- Closes the rear of a fountain pen's barrel, guides the piston's rod and carries the filling knob. Datum: the barrel's rear face, tail positive.
- Barrel: ABS, M8 × 0.5 thread 10.3 mm deep, hand free to choose. Beyond it the bore is at least 7 mm down to the reservoir at −22.5.
- Knob: right-hand M8 × 0.5 thread to +8.8, behind a recess 9.2 mm across and 1.4 mm deep. It backs off 2.8 mm to fill, and opening it drives the piston forward.
- A 6.4 mm nut fixed in the knob reaches to −8.
- Rod: 4.2 mm round with flats 2.5 mm apart. It slides 31 mm and must not turn.
- Finger torque: 0.15 N m.
- Must come out for service; 10,000 a year.

Two threads, a nut's bore and a key have to share 8 mm of diameter, which asks for metal. Free-cutting brass is turned from bar, then flatted and broached.

The thread in the barrel is left-handed. Opening the knob forces the piston forward, and at its stop the rod's torque then tightens the bush.

A 6.6 mm bore clears the nut and leaves 0.375 mm of wall at the thread reliefs. Closing the knob at 0.15 N m pulls with roughly 150 / (0.2 × 8) = 94 N, or 11 MPa there.

The collar, 9 mm across and 1.2 mm thick, seats on the barrel and hides in the knob's recess. Its two flats, 8 mm apart, come into view when the knob is backed off and take a thin spanner.

A nose 6.8 mm across reaches to −21.5. Its last 6 mm carry the 2.7 × 4.4 mm slot that keys the rod. The rest is bored to 5 mm, so the broach has a short cut.

CAD program (OpenSCAD, mm):

```openscad
// End bush.

$fn = 96;

PLAY = 0.2;
DRILL_POINT = 0.3;
LEAD_IN = 0.4;
FINE_RELIEF = [7.35, 1.1];
ROD_D = 4.2;
ROD_FLATS = 2.5;
BUSH_M = 8; BUSH_IN = 9.5; BUSH_OUT = 8; BUSH_BORE = 6.6;  // left-handed in the barrel, right-handed and greased in the tail
BUSH_COLLAR = 9; BUSH_COLLAR_T = 1.2;  // seats on the barrel; the opened tail bares its spanner flats
GUIDE_D = 6.8; GUIDE_L = 12; GUIDE_BORE = 5; GUIDE_T = 6; GUIDE_PILOT = 3.3;  // the bush's nose, whose slot keys the rod

relief = FINE_RELIEF[0];
gap = FINE_RELIEF[1];
nose = -BUSH_IN - GUIDE_L;
eps = 0.01;


// A half section through [diameter, z] points, revolved about Z.
module turned(points) {
    rotate_extrude() polygon([for (p = points) [p[0] / 2, p[1]]]);
}

module bush() {
    turned([
        [0, -BUSH_IN], [BUSH_M - LEAD_IN, -BUSH_IN], [BUSH_M, -BUSH_IN + LEAD_IN / 2],
        [BUSH_M, -gap], [relief, -gap],
        [relief, BUSH_COLLAR_T + gap], [BUSH_M, BUSH_COLLAR_T + gap],
        [BUSH_M, BUSH_OUT - LEAD_IN / 2], [BUSH_M - LEAD_IN, BUSH_OUT], [0, BUSH_OUT]
    ]);
}

module collar() {
    linear_extrude(BUSH_COLLAR_T)
        intersection() {
            circle(d = BUSH_COLLAR);
            square([BUSH_M, 2 * BUSH_COLLAR], center = true);
        }
}

module slot(r = 0.5) {
    translate([0, 0, nose - eps])
        linear_extrude(-nose + eps)
            offset(r = r)
                square([ROD_FLATS + PLAY - 2 * r, ROD_D + PLAY - 2 * r], center = true);
}

module pilot() {
    translate([0, 0, nose - eps]) cylinder(d = GUIDE_PILOT, h = -nose + eps);
}

difference() {
    union() {
        bush();
        collar();
        translate([0, 0, nose]) cylinder(d = GUIDE_D, h = -nose);
    }
    for (bore = [[BUSH_BORE, 1 - BUSH_IN], [GUIDE_BORE, nose + GUIDE_T]]) {
        d = bore[0];
        z = bore[1];
        turned([[0, z - DRILL_POINT * d], [d, z], [d, BUSH_OUT + eps], [0, BUSH_OUT + eps]]);
    }
    slot();
    pilot();
}
```
